Inside the dry hull of an underwater vehicle, three motor drives and a fuse block need somewhere to stand. The drives are the hard case: each gives off 130 W, and the sea outside the hull is the only place for that heat to go.

The hull is a 5052 tube with a bore of 674.6 mm. A drive has a flat base, 100 wide and 200 long. Its feet are 3 mm thick and stretch it to 232 along the hull. Two M4 × 10 screws hold it at opposite corners, 84 apart across and 216 along. The fuse block has the same feet. Each unit weighs up to 1.7 kg. The mounting face may run at most 15 K above the hull, and no screw may touch the pressure wall. Twenty-four a year.

A flat base cannot sit on a round wall, so the plate bridges the curve as a chord and passes its heat on at the edges. It is laser-cut from 9.53 mm 5052, the same alloy as the hull, and welded along both long sides.

At 120 × 250 mm it leaves 10 mm beside the drive for each weld, and 9 mm beyond the feet at each end. Half of the 130 W flows to each edge through 250 × 9.53 mm of metal. It enters evenly over the 50 mm under the drive, which therefore count half, and then crosses the bare 10 mm in full: 65 × (0.05 / 2 + 0.01) / (138 × 0.00238) = 7 K. Welds and hull add some, so I expect about 10 K, to be measured.

The two M4 threads go right through. A 10 mm screw under a 3 mm foot reaches 7 mm in and stays inside the plate, and behind it, 42 mm off the plate's middle, there are still almost 3 mm to the hull.

CAD program (CadQuery, mm):

```python
"""Cold plate. Welded to the hull along both its long edges, which lead a drive's 130 W into the sea with a rise of about 10 K."""

import cadquery as cq

T10 = 9.53
WALL_UNITS = {"Motor drive": ((100, 200, 65), (160, -160, 20)), "Bus block": ((100, 200, 45), (-20,))}
COLD_PLATE = (120, 250)


def unit_feet(size):
    """The two screws of an electrical unit, at opposite corners."""
    return [(side * (size[0] / 2 - 8), side * (size[1] / 2 + 8)) for side in (-1, 1)]


result = (
    cq.Workplane("XY")
    .rect(*COLD_PLATE)
    .extrude(-T10)
    .pushPoints(unit_feet(WALL_UNITS["Motor drive"][0]))
    .circle(4 / 2)
    .cutBlind(-T10)
)
```
